The wheel is for a pallet shuttle, 100 mm in diameter over its tyre, and carries 4.4 kN. You design the rim. Count z outward from the arm that holds the axle.

A guard over the wheel's gear ends at z = 19.5. The rail is 60 mm wide and its inner side stands at z = 27; the wheel must guide on that side. Rails are interrupted by gaps of 12 mm, and the wheel must find the next one. Cables cross in front from z = 86.

Inside sits a 3205 bearing (52 mm outside, 20.6 mm wide) at z = 40 to 60.6. The gear's hub, 64 mm in diameter, is pressed in beside it up to z = 40 and drives the rim. A polyurethane tyre 8 mm thick is moulded on afterwards and must not creep off. Dry indoor use, 800 pieces a year.

Everything here is round, so the rim is turned from C45. It is zinc-plated except in the bores and under the tyre, where fits and adhesion need bare steel.

It starts at z = 20, just past the guard, with a flange 110 mm in diameter. This reaches 5 mm below the rail's top and runs 1 mm from its side. The flange's edge tapers by 2.5 mm, so that it slides into line after a gap.

The tyre's bed is 84 mm in diameter and 55 mm wide, and ends at z = 81, before the cables. Two grooves, 4 mm wide and 1 mm deep, lock the tyre against creeping sideways.

The bore steps down from 64 mm for the hub to 52 mm for the bearing, then to a 44 mm shoulder. The hub thus shuts the bearing in. The 64 mm bore runs 0.3 mm past the bearing's face, so that the hub meets the outer ring and not the step. The bearing's middle lies within about 3 mm of the tread's, so the load hardly tilts it.

The model, in CadQuery:

```python
"""Aisle rim."""

import cadquery as cq

AISLE_WHEEL_D = 100
TYRE_T = 8
TYRE_RIB = (4, 1)
AISLE_FLANGE_D = 110
FLANGE_TAPER = 2.5
FLANGE_AT = 20
TREAD_AT = 26
AISLE_WHEEL_W = 81
HUB_D = 64
HUB_BORE = 44
AISLE_SEAT = 40
BEARINGS = {"6002": (15, 32, 9), "6804": (20, 32, 7), "6204": (20, 47, 14), "3205": (25, 52, 20.6), "6006": (30, 55, 13), "6207": (35, 72, 17)}
SEAT = 0.012
BONDED, BOND_GAP = ("3205", "6002", "6006", "6207"), 0.02  # these outer rings sit in retaining compound, which leaves the balls their play
LEAD = 0.5


def seat_for(bearing):
    """Diameter and depth of the bore for a bearing's outer ring, which here turns with the rim."""
    _, outside, width = BEARINGS[bearing]
    return outside + BOND_GAP if bearing in BONDED else outside - SEAT, width


WHEEL_BEARING_W = BEARINGS["3205"][2]


def rim_section(wheel_d, flange_d, seat, width):
    """It holds the bearing. The flange tapers, so that it finds the next rail after a gap."""
    flange_r, bed_r = flange_d / 2, wheel_d / 2 - TYRE_T
    hub_r, seat_r, bore_r = HUB_D / 2, seat_for("3205")[0] / 2, HUB_BORE / 2
    seat_start, seat_end = seat + 0.3, seat + WHEEL_BEARING_W
    return [
        # flange and tyre bed, upwards
        (flange_r - LEAD, FLANGE_AT),
        (flange_r, FLANGE_AT + LEAD),
        (flange_r, TREAD_AT - FLANGE_TAPER),
        (wheel_d / 2, TREAD_AT),
        (bed_r, TREAD_AT),
        (bed_r, width - LEAD),
        (bed_r - LEAD, width),
        # bore, bearing seat and hub recess, downwards
        (bore_r + LEAD, width),
        (bore_r, width - LEAD),
        (bore_r, seat_end + LEAD),
        (bore_r + LEAD, seat_end),
        (seat_r, seat_end),
        (seat_r, seat_start + LEAD),
        (seat_r + LEAD, seat_start),
        (hub_r, seat_start),
        (hub_r, FLANGE_AT + LEAD),
        (hub_r + LEAD, FLANGE_AT),
    ]


rim = (
    cq.Workplane("XZ")
    .polyline(rim_section(AISLE_WHEEL_D, AISLE_FLANGE_D, AISLE_SEAT, AISLE_WHEEL_W))
    .close()
    .revolve(360, (0, 0, 0), (0, 1, 0))
)

# two grooves under the tyre that key it
bed, (rib, deep) = AISLE_WHEEL_D - 2 * TYRE_T, TYRE_RIB
for start in (TREAD_AT + 2 * rib, AISLE_WHEEL_W - 3 * rib):
    groove = (
        cq.Workplane("XY")
        .workplane(offset=start)
        .circle(bed / 2 + 1)
        .circle(bed / 2 - deep)
        .extrude(rib)
    )
    rim = rim.cut(groove)

result = rim
```
